Four arms of a pull-out television mount hinge on this part, which four 8 mm screws fix to masonry or to studs 406 or 450 mm apart. From its middle on the wall face, the upright 8 mm hinge bolts stand 50 mm to each side and 25 mm out, and carry tubes 40 mm high at mid-heights 67 mm up and down, with a 1.6 mm washer over and under each; the folded mount comes within 3 mm of the wall over a band 37 mm up and down, and elsewhere nothing may stand out more than 42 mm. Indoors, 60,000 a year must be light, need little welding, and bear 266 N m at the wall, which pulls each upper hinge outward with 0.95 kN, without yielding at 1.5 times that.

Each bolt needs a support above and below its arm. I fold a channel from 2.5 mm S355 strip, so that its flanges give the outer supports, and cut and bend four lugs out of its back for the inner ones. No weld is needed, and one progressive die makes the whole part.

Flange and lug stand 43.8 mm apart: 40 for the tube, 3.2 for washers and 0.6 for paint and fit. The lugs are round, 15 mm about the bolt, so they reach 40 mm out. The middle band stays flat.

Two rows of eight slots, 44 x 9 mm, take the wall screws. The outer ones accept spacings from 387 to 457 mm. With the rows 150 mm apart, the upper screws pull about 160 mm above the plate's lower bearing edge: 266 / 0.16 / 2 = 0.83 kN each. Two windows of 142 x 112 mm save 0.6 kg.

The part in CadQuery (millimetres):

```python
"""Wall plate."""

from math import radians
import cadquery as cq

SIDES = (-1, 1)
FIT = 0.3
TUBE_H = 40
SPACER_L = 24
RING_T = 1.5
WASHER_T = 1.6
M8_HOLE = 8.3
REAR_Z = TUBE_H + SPACER_L + 2 * RING_T
CLEVIS = TUBE_H / 2 + WASHER_T + FIT  # half the room between the two sheets that hold an arm
THICK, BEND_R, K_FACTOR = 2.5, 2, 0.4
WALL_L, WALL_H, WALL_DEPTH, LIP_R = 480, 205, 39, 3
WALL_PIVOT, WALL_PIVOT_OUT = 50, 25  # so far out, the folded arms clear the lag screws' heads
LUG_R, LUG_GAP = 15, 3
WALL_WINDOW, WALL_WINDOW_R, WALL_WINDOW_AT = (142, 112), 15, 156
WALL_SLOT, SLOT_FIRST, SLOT_PITCH, SLOT_UP = (44, 9), 43, 56, 75  # for 8 mm lag screws in studs 406 or 450 apart
WALL_SLOTS = [(s * (SLOT_FIRST + SLOT_PITCH * i), v * SLOT_UP) for s in SIDES for i in range(4) for v in SIDES]
ARROW = [(0, 9), (-8, 0), (-2.5, 0), (-2.5, -11), (2.5, -11), (2.5, 0), (8, 0)]
LUG_ROOT = REAR_Z - CLEVIS + BEND_R

mid, flange = THICK / 2, REAR_Z + CLEVIS + THICK / 2
lug = REAR_Z - CLEVIS - mid
lug_flat = WALL_PIVOT_OUT - THICK - BEND_R + radians(90) * (BEND_R + K_FACTOR * THICK)
outer_r = BEND_R + THICK

one_lug = (
    cq.Workplane("YZ")
    .moveTo(LUG_ROOT + mid, 0)
    .lineTo(LUG_ROOT, 0)
    .tangentArcPoint((-outer_r, outer_r))
    .lineTo(lug - mid, WALL_PIVOT_OUT)
    .lineTo(lug + mid, WALL_PIVOT_OUT)
    .lineTo(lug + mid, outer_r)
    .tangentArcPoint((BEND_R, -BEND_R))
    .lineTo(LUG_ROOT + mid, THICK)
    .close()
    .extrude(LUG_R, both=True)
)
one_lug = one_lug.union(
    cq.Workplane("XZ", origin=(0, lug, WALL_PIVOT_OUT)).circle(LUG_R).extrude(mid, both=True)
)

half = (
    cq.Workplane("YZ")
    .moveTo(0, 0)
    .lineTo(flange + mid - outer_r, 0)
    .tangentArcPoint((outer_r, outer_r))
    .lineTo(flange + mid, WALL_DEPTH - outer_r)
    .tangentArcPoint((BEND_R, BEND_R))
    .lineTo(WALL_H / 2, WALL_DEPTH - THICK)
    .lineTo(WALL_H / 2, WALL_DEPTH)
    .lineTo(flange - mid + outer_r, WALL_DEPTH)
    .tangentArcPoint((-outer_r, -outer_r))
    .lineTo(flange - mid, outer_r)
    .tangentArcPoint((-BEND_R, -BEND_R))
    .lineTo(0, THICK)
    .close()
    .extrude(WALL_L / 2, both=True)
)
plate = half.union(half.mirror("XZ")).edges("|Z and (<Y or >Y)").fillet(LIP_R)

windows = (
    cq.Workplane()
    .pushPoints([(-WALL_WINDOW_AT, 0), (WALL_WINDOW_AT, 0)])
    .rect(*WALL_WINDOW)
    .extrude(THICK)
    .edges("|Z")
    .fillet(WALL_WINDOW_R)
)
slots = cq.Workplane().pushPoints(WALL_SLOTS).slot2D(*WALL_SLOT).extrude(THICK)
arrow = cq.Workplane().polyline(ARROW).close().extrude(THICK)
plate = plate.cut(windows).cut(slots).cut(arrow)

# openings that the lugs leave
openings = (
    cq.Workplane()
    .pushPoints([(s * WALL_PIVOT, LUG_ROOT - lug_flat) for s in SIDES])
    .circle(LUG_R + LUG_GAP)
    .extrude(THICK)
    .pushPoints([(s * WALL_PIVOT, LUG_ROOT - lug_flat + (lug_flat + mid) / 2) for s in SIDES])
    .rect(2 * (LUG_R + LUG_GAP), lug_flat + mid)
    .extrude(THICK)
    .pushPoints([(s * WALL_PIVOT + e * (LUG_R + LUG_GAP / 2), LUG_ROOT + mid) for s in SIDES for e in SIDES])
    .circle(LUG_GAP / 2)
    .extrude(THICK)
)
plate = plate.cut(openings).cut(openings.mirror("XZ"))

for s in SIDES:
    plate = plate.union(one_lug.translate((s * WALL_PIVOT, 0, 0)))
    plate = plate.union(one_lug.mirror("XZ").translate((s * WALL_PIVOT, 0, 0)))

pivots = (
    cq.Workplane("XZ", origin=(0, 0, WALL_PIVOT_OUT))
    .pushPoints([(-WALL_PIVOT, 0), (WALL_PIVOT, 0)])
    .circle(M8_HOLE / 2)
    .extrude(WALL_H / 2, both=True)
)
result = plate.cut(pivots)
```
